In a robot's mop drive, a ring round the spindle must brake it lightly and keep water out of the gearbox.

- Spindle: smooth acetal, 11.9 mm in diameter, turning at 180 rpm and sliding 12 mm lengthways.
- Braking torque: at least 25 N mm, so that a lifting ramp works, but not much over 30, because the friction heats the spindle.
- The seat is a round pocket, 21 mm across and 3.6 mm deep, with a flat floor.
- A bought garter spring goes round the ring: 1.5 mm thick, 16 mm inside, 2.7 N of tension as fitted.
- The torque must hold as the ring wears.
- 600,000 a year, placed by hand.

Felt soaked with oil brakes evenly, seals against drips and follows a sliding shaft, where a rubber lip would tend to stick and slip. Dense sheet, 3 mm thick, is die cut into rings, which at this simple shape needs only a cheap steel-rule die.

The bore is 11.4 mm, 0.5 under the spindle, so it touches all round from the start. The outside is 17.6 mm. The garter spring stretches over it, and both fit the pocket with 0.4 mm to spare across and 0.6 in height.

The spring, not the felt's own squeeze, sets the torque. Its tension presses inward with 2π x 2.7 = 17 N in all. At a friction coefficient near 0.3 and a radius of 6 mm this gives about 30 N mm, and it changes little as the felt wears. The friction value is to be tested. An adhesive back keeps the ring from turning with the shaft; its hold on oiled felt is to be tested too.

The part in FreeCAD (millimetres):

```python
"""Drag felt. Dense oiled felt that seals the spindle. The garter spring keeps it pressed as it wears."""

import FreeCAD as App
import Part
from FreeCAD import Vector

SPINDLE_D = 12
FELT_D = 17.6
FELT_T = 3

felt = Part.makeCylinder(FELT_D / 2, FELT_T)
felt = felt.cut(Part.makeCylinder((SPINDLE_D - 0.6) / 2, FELT_T + 2, Vector(0, 0, -1)))

result = felt
Part.show(result)
```
